- A 16-way ribbon cable rolls in a loop between the fixed shelf and the moving slide of a wafer aligner. This part carries the loop's fixed clamp beside the shelf.
- Datum: the lower edge of the shelf's right side. x points outward, z up.
- The shelf is an aluminium plate 10 mm thick. Its underside is flat and free here for 30 mm inward, and it may be drilled and tapped.
- The clamp stands on two 20 mm standoffs at x = 5 and x = 32, each with an M3 stud 5 mm long. Its lower jaw is 3 mm thick, and the ribbon must be held at z = 23.
- The ribbon itself weighs a few grams. During service a hand may press on the clamp with 20 N.
- 300 a year, for use in clean air at 15 to 35 °C.

The standoffs and lower jaw add up to 23 mm, so the standoffs must start level with the shelf's underside. A flat bar screwed under the shelf gives that height with no step: the same top face bears on the shelf and carries the standoffs.

The bar is milled from aluminium, 62 x 12 x 5 mm. It runs 24.5 mm in under the shelf and 37.5 mm out. Two M3 screws from below, 14 mm apart, keep it from swinging. The 5 mm thickness takes the full length of the studs in through threads.

If the 20 N lands on the outer standoff, the lever to the nearer screw is 37.5 mm, or 750 N mm. At that screw's hole 8.6 mm of width remains, so 8.6 x 5² / 6 = 36 mm³ and the stress is 21 MPa, far below what 6061-T6 bears.

The model, in FreeCAD:

```python
"""Ribbon arm. Reaches out from under the shelf and carries the fixed clamp.

z = 0 is the bar's underside. The brief's datum, the lower edge of the shelf's right side, lies at x = 34.5, z = 5.
"""

import FreeCAD as App
import Part
from FreeCAD import Vector

SIDES = (-1, 1)
CLEARANCE = {2.5: 2.9, 3: 3.4, 4: 4.5, 5: 5.5}
CORNER_R = 3.5
RIBBON_X = 53
RIBBON_SCREW_X = 13.5
RIBBON_ARM_X, RIBBON_ARM_W, RIBBON_ARM_T, RIBBON_ARM_SCREWS_X = (10, 72), 12, 5, (15, 29)


def block(xs, ys, zs):
    """A box between the given limits."""
    size = [abs(b - a) for a, b in (xs, ys, zs)]
    return Part.makeBox(*size, Vector(min(xs), min(ys), min(zs)))


def drilled(shape, points, d, depth):
    """Holes down into the top face."""
    holes = [Part.makeCylinder(d / 2, depth, Vector(*p), Vector(0, 0, -1)) for p in points]
    return shape.cut(holes)


arm = block(RIBBON_ARM_X, (-RIBBON_ARM_W / 2, RIBBON_ARM_W / 2), (0, RIBBON_ARM_T))
upright = [e for e in arm.Edges if e.BoundBox.ZLength > RIBBON_ARM_T / 2]
arm = arm.makeFillet(CORNER_R, upright)
arm = drilled(arm, [(x, 0, RIBBON_ARM_T) for x in RIBBON_ARM_SCREWS_X], CLEARANCE[3], RIBBON_ARM_T)
arm = drilled(arm, [(RIBBON_X + side * RIBBON_SCREW_X, 0, RIBBON_ARM_T) for side in SIDES], 3, RIBBON_ARM_T)  # M3

result = arm
Part.show(result)
```
